In an optical angle sensor, this part turns the glass code disc and a small magnet whose field counts whole turns.
- Datum: the driven end, heights in mm.
- Coupling hub from 0 to 5.5: bore 9, with a flat 3.7 from the axis; bonded.
- Two bearings, bore 10, 5 wide, at 5.5 to 10.5 and 11.5 to 16.5, pushed on from the driven end and preloaded with 25 N.
- Code disc: bore 10, 42 across, 1 thick, lower face at 19.5; centred under a microscope, then glued.
- Magnet: 6 across, 2.5 long, flush with the end at 21.5, read by switches just above it.
- Below the disc, keep within 28 across; the optics stand outside that.
- Up to 3000 rpm and 90 °C. Need: 20,000 a year.

The disc must run true and square to the bearings, so its seat is cut while the spindle is held on its finished journal. The part is turned from 303 stainless bar. This steel cuts cleanly, does not rust, and is practically non-magnetic, so it does not draw the magnet's field away from the switches.

One journal, 10.000 to 10.010 mm, takes both bearings. A 12.5 mm shoulder stops the upper inner ring. Above it a table 22 mm across and 2 mm thick gives the glass a wide, flat seat. The nose in the disc's bore is 9.9 mm, which leaves 0.1 mm to shift the disc until its track is centred.

A pocket in the nose, 6.1 mm across and 2.5 mm deep, sets the magnet flush. The driven end is 8.92 mm with a milled flat, so the hub bonds on in one position.

The part in CadQuery (millimetres):

```python
"""Encoder spindle."""

import cadquery as cq

LEAD, EDGE = 0.5, 0.3  # lead-in chamfer, broken edge
SLIP = 0.08  # play of a spigot, taken off the male part
PLAY = 0.1  # of a small part in its pocket
BEARING_PRESS = 0.01  # the journal is drawn at its upper limit, 10.010
STUB_D = 9
STUB_FLAT = 3.7  # from the axis to the flat in the coupling hub's bore
HUB_T = 4
HUB_NECK_D = 13
HUB_NECK_L = 1.5
SMALL_BEARING = (10, 19, 5)
SMALL_WAVE = (18.6, 15.3, 0.25, 1)
SPINDLE_NECK_L, TABLE_D, TABLE_T, NOSE_L = 1, 22, 2, 2
DISC_BORE = 10
DISC_PLAY = 0.1
TURN_MAGNET = (6, 2.5)
HUB_L = HUB_T + HUB_NECK_L
BEARING_SPAN = SMALL_BEARING[2] + SMALL_WAVE[3]
JOURNAL_END = HUB_L + BEARING_SPAN + SMALL_BEARING[2]
TABLE_TOP = JOURNAL_END + SPINDLE_NECK_L + TABLE_T
SPINDLE_L = TABLE_TOP + NOSE_L


def section(corners):
    """Half the section of a round piece, through (diameter, z)."""
    return cq.Workplane("XZ").polyline([(d / 2, z) for d, z in corners]).close()


def stub_flat(z, length):
    """What is milled off a stub, on its +y side."""
    return cq.Workplane("XY", origin=(0, STUB_FLAT - SLIP / 2, z)).box(
        2 * STUB_D, STUB_D, length, centered=(True, False, False)
    )


JOURNAL_D = SMALL_BEARING[0] + BEARING_PRESS
SPINDLE_FRONT = [
    (STUB_D - SLIP - 2 * EDGE, 0),
    (STUB_D - SLIP, EDGE),
    (STUB_D - SLIP, HUB_L),
    (JOURNAL_D, HUB_L + LEAD),
    (JOURNAL_D, JOURNAL_END),
    (HUB_NECK_D - LEAD, JOURNAL_END),
    (HUB_NECK_D - LEAD, TABLE_TOP - TABLE_T),
    (TABLE_D, TABLE_TOP - TABLE_T),
]
SPINDLE_REAR = [
    (DISC_BORE - DISC_PLAY - 2 * EDGE, SPINDLE_L),
    (DISC_BORE - DISC_PLAY, SPINDLE_L - EDGE),
    (DISC_BORE - DISC_PLAY, TABLE_TOP),
    (TABLE_D, TABLE_TOP),
]
MAGNET_SEAT_D = TURN_MAGNET[0] + PLAY


def make_encoder_spindle():
    return (
        section([(0, 0), *SPINDLE_FRONT, *SPINDLE_REAR[::-1], (0, SPINDLE_L)])
        .revolve(360, (0, 0), (0, 1))
        .cut(stub_flat(0, HUB_L + LEAD))
        .faces(">Z")
        .workplane(origin=(0, 0, SPINDLE_L))
        .hole(MAGNET_SEAT_D, TURN_MAGNET[1])
    )


result = make_encoder_spindle()
```
